A site robot has its start button on an upright plate at the front, where the operator can reach it. Design the plate. Datum: the top of the tongue that carries it, at the plate's middle.

What it meets:
- The tongue's end face, 8 mm high, with two M4 threads at x ±11, 4 mm below the top.
- A sealed 12 mm panel button with two flats 10.5 mm apart, at height 59. It must not turn.
- A splash hood behind, with M3 threads at x ±13, heights 30 and 73. The hood must be adjustable in height.
- A stay bracket, flat on the front face from 4 mm below the top to 20 mm above it, held by one M5 screw at height 8.

A hand may press the button with 50 N. Cement splashes and hosing are normal. Ten plates a year are needed.

A push of 50 N at height 59 tips the plate over the tongue's upper edge, and the two M4 screws hold it only 4 mm below. They share 50 x 59 / 4 = 740 N, which they bear easily. In the plate, the weakest section is at the M5 hole: 33 mm wide and 6 mm thick, it sees about 13 MPa.

So 6 mm of 6061-T6, which yields at about 240 MPa, is strong enough. It is stiff enough too: without its holes it would bend 50 x 59³ / (3 x 69,000 x 684) = 0.07 mm at the button, and they add little. The plate is milled from flat bar, 38 mm wide and 96 mm high, of which 10 mm reach down over the tongue's end. It is anodised black, but wet cement attacks this layer, so splashes must be rinsed off.

The tongue's screws are countersunk, because the bracket lies over them. The button's hole has two flats, which key it. Four upright slots, 9 mm long, let the hood's screws move 3 mm up or down, but the hood itself can go down only 1.4 mm before its notch meets the button's nut. The M5 thread goes right through. The plate has no other openings: above the button the hood closes it behind, so a spare slot there would only gather cement.

The part in CadQuery (millimetres):

```python
"""Head plate, drawn lying flat: x across, y up from the tongue's top, z forward from the plate's back."""

import cadquery as cq

CLEAR = {3: 3.4, 4: 4.5, 5: 5.5, 8: 9}
SINK = {3: 6.72, 4: 8.96}  # ISO 10642
TONGUE_T = 8
HEAD_W = 38
HEAD_H = 86
HEAD_T = 6
HEAD_FEET = (-11, 11)
HEAD_SCREWS = [(u, v) for u in (-13, 13) for v in (30, 73)]
BUTTON_HIGH, BOSS_HIGH, HOOD_SLOT = 59, 8, 9
SMA = 6.35
PANEL_PLAY = 0.3
THREAD_FLATS = {16: 14, 12: 10.5, 10: 9, SMA: 5.5}


def keyed_outline(d):
    return (
        cq.Sketch()
        .circle((d + PANEL_PLAY) / 2)
        .rect(THREAD_FLATS[d] + PANEL_PLAY, 2 * d, mode="i")
    )


plate = (
    cq.Workplane("XY", origin=(0, -TONGUE_T - 2, 0))
    .box(HEAD_W, HEAD_H + TONGUE_T + 2, HEAD_T, centered=(True, False, False))
    .edges("|Z")
    .edges(">Y")
    .fillet(3)
    .faces(">Z")
    .workplane(origin=(0, 0, HEAD_T))
    .pushPoints(HEAD_SCREWS)
    .slot2D(HOOD_SLOT, CLEAR[3], 90)
    .cutBlind(-HEAD_T)
    .pushPoints([(0, BUTTON_HIGH)])
    .placeSketch(keyed_outline(12))  # for a 12 mm panel button
    .cutBlind(-HEAD_T)
    .pushPoints([(0, BOSS_HIGH)])
    .hole(5)
    .pushPoints([(u, -TONGUE_T / 2) for u in HEAD_FEET])
    .cskHole(CLEAR[4], SINK[4], 90)
)

result = plate
```
